This block guides a track's front idler arm and backs its recoil spring. Datum: the idler's axis, x to the rear, z outward from the hull wall.

The arm is 40 mm high and 38 mm thick, centred at z = 85. It slides in a plastic channel from x = 100 to 200: 46.1 mm wide outside, 24 mm deep, with a 3 mm floor. Two 16 mm sleeves with M10 screws pass the arm at x = 120 and 170.

Behind it, also at z = 85, a 50 mm spring ends in a seat at x = 385. The seat moves back 30 mm when the M12 adjuster is let off. At full recoil it pushes with 8.6 kN, while the track pulls the idler down with 4.1 kN.

The hull offers M8 threads at x = 150 and 270, 15 mm above and below the axis, with a 10 mm dowel between each pair. Room in height: 36 mm below the axis, 51 above. To the rear, another bracket begins at x = 433. Ten a year, in mud.

The spring pushes backward 85 mm off the wall while the arm must run true to it, so guide and abutment belong in one piece. I mill it from 6061-T6 plate: 331 mm long, 66 high and 101 deep, powder coated with its fits and threads masked.

At the rear, a 16 mm lug takes the adjuster. The force acts 28 mm above the lug's root: 8.6 kN × 28 mm = 241 N m. On a section of 66 × 16 mm that gives 86 MPa. The M12 thread runs through the full 16 mm. The lug begins at x = 415, just where the seat ends when let off.

The spring's bed lies 3 mm under the coils. In front, a channel 46.3 mm wide holds the liner between two lips. The sleeves stand 5 mm deep in bores, so bore walls and not screws take their side load in shear. It acts 22 mm above the bores, so the screws' clamping must still keep the sleeves from tipping.

The downward pull levers on the dowels: 4.1 × 270 / 120 = 9.2 kN on the front one. With half the recoil force that makes 10.2 kN, or 130 MPa in shear. The M8 heads are sunk until 12 mm of metal remains under them.

CAD program (FreeCAD, mm):

```python
"""Tensioner block. Guides the idler arm and backs its spring; x counts from the idler's axis, z from the hull."""

import math
import FreeCAD as App
import Part
from FreeCAD import Vector

PITCH = {3: 0.5, 4: 0.7, 5: 0.8, 6: 1.0, 8: 1.25, 10: 1.5, 12: 1.75}
CLEAR = {3: 3.4, 4: 4.5, 5: 5.5, 6: 6.6, 8: 9.0, 10: 11.0, 12: 13.5}
CORE = {3: 2.5, 4: 3.3, 5: 4.2, 6: 5.0, 8: 6.8, 10: 8.5, 12: 10.2}
DRILL_POINT = 140
TRACK_X = 310
ARM_T = 38
BRACKET_BACK = 12
WALL_DOWEL_D = 10
WALL_SINK_D = 15
BLOCK_DOWEL_DEPTH = 14
LET_OFF = 30
ARM_L, ARM_H, GUIDE_AT = 215, 40, (120, 170)
GUIDE_D = 16
GUIDE_SUNK = 5
GUIDE_PLAY = 0.3
GUIDE_TAP = 22
LINER_T = 3
BLOCK_FROM, LINER_TO, BLOCK_H, BLOCK_LUG, BLOCK_LIP = 100, 200, 66, 16, 24
BLOCK_ROWS, BLOCK_BOLT_GAP = (150, 270), 30  # each row is two screws with a dowel between them
GUIDE_W = ARM_H + GUIDE_PLAY
SPRING_D = 50
SPRING_FITTED = 154
SPRING_SEAT_T = 8
SPRING_FROM = ARM_L + SPRING_SEAT_T
SPRING_TO = SPRING_FROM + SPRING_FITTED
BLOCK_TO = SPRING_TO + SPRING_SEAT_T + LET_OFF + BLOCK_LUG
HULL_X = 225
UP = Vector(0, 0, 1)
DOWN = Vector(0, 0, -1)
LEFT = Vector(-1, 0, 0)
SIDES = (1, -1)


def level(points, z):
    return [Vector(x, y, z) for x, y in points]


def column(h, at=(0, 0)):
    return [(at[0], at[1] + s * h / 2) for s in SIDES]


def holes(shape, points, d, depth, along=DOWN):
    return shape.cut([Part.makeCylinder(d / 2, depth, p, along) for p in points])


def core_depth(m, depth):
    """A blind thread is drilled three pitches deeper than it is tapped."""
    return depth + 3 * PITCH[m]


def drill_tip(d):
    return d / 2 / math.tan(math.radians(DRILL_POINT / 2))


def drilled(shape, points, d, depth, along=DOWN):
    """Blind holes that end in the drill's point, beyond the given depth."""
    shape = holes(shape, points, d, depth, along)
    return shape.cut([Part.makeCone(d / 2, 0, drill_tip(d), p + along * depth, along) for p in points])


def blind_taps(shape, points, m, depth):
    shape = drilled(shape, points, CORE[m], core_depth(m, depth))
    return holes(shape, points, m, depth)


def dowel_holes(shape, points, d, depth, along):
    """Blind, and reamed 2 mm past the given depth."""
    return drilled(shape, points, d, depth + 2, along)


BLOCK_DOWELS = [(x, 0) for x in BLOCK_ROWS]
BLOCK_BOLTS = [p for dowel in BLOCK_DOWELS for p in column(BLOCK_BOLT_GAP, dowel)]
BLOCK_SEAT, BLOCK_TOP = TRACK_X - HULL_X - ARM_T / 2 - LINER_T, TRACK_X - HULL_X + 16
SPRING_BED = TRACK_X - HULL_X - SPRING_D / 2 - 3

lug, guides = BLOCK_TO - BLOCK_LUG, [(x, 0) for x in GUIDE_AT]
profile = [(BLOCK_FROM, 0), (BLOCK_TO, 0), (BLOCK_TO, BLOCK_TOP), (lug, BLOCK_TOP), (lug, SPRING_BED),
           (LINER_TO, SPRING_BED), (LINER_TO, BLOCK_SEAT + BLOCK_LIP), (BLOCK_FROM, BLOCK_SEAT + BLOCK_LIP)]
wire = Part.makePolygon([Vector(x, BLOCK_H / 2, z) for x, z in [*profile, profile[0]]])
block = Part.Face(wire).extrude(Vector(0, -BLOCK_H, 0))

channel_w = GUIDE_W + 2 * LINER_T
block = block.cut(Part.makeBox(LINER_TO - BLOCK_FROM, channel_w, BLOCK_LIP,
                               Vector(BLOCK_FROM, -channel_w / 2, BLOCK_SEAT)))
block = holes(block, level(guides, BLOCK_SEAT), GUIDE_D, GUIDE_SUNK)
block = blind_taps(block, level(guides, BLOCK_SEAT - GUIDE_SUNK), 10, GUIDE_TAP)
block = holes(block, level(BLOCK_BOLTS, BLOCK_SEAT), CLEAR[8], BLOCK_SEAT)
block = holes(block, level(BLOCK_BOLTS, BLOCK_SEAT), WALL_SINK_D, BLOCK_SEAT - BRACKET_BACK)
block = dowel_holes(block, level(BLOCK_DOWELS, 0), WALL_DOWEL_D, BLOCK_DOWEL_DEPTH, UP)
block = holes(block, [Vector(BLOCK_TO, 0, TRACK_X - HULL_X)], 12, BLOCK_LUG, LEFT)

result = block.removeSplitter()
Part.show(result)
```
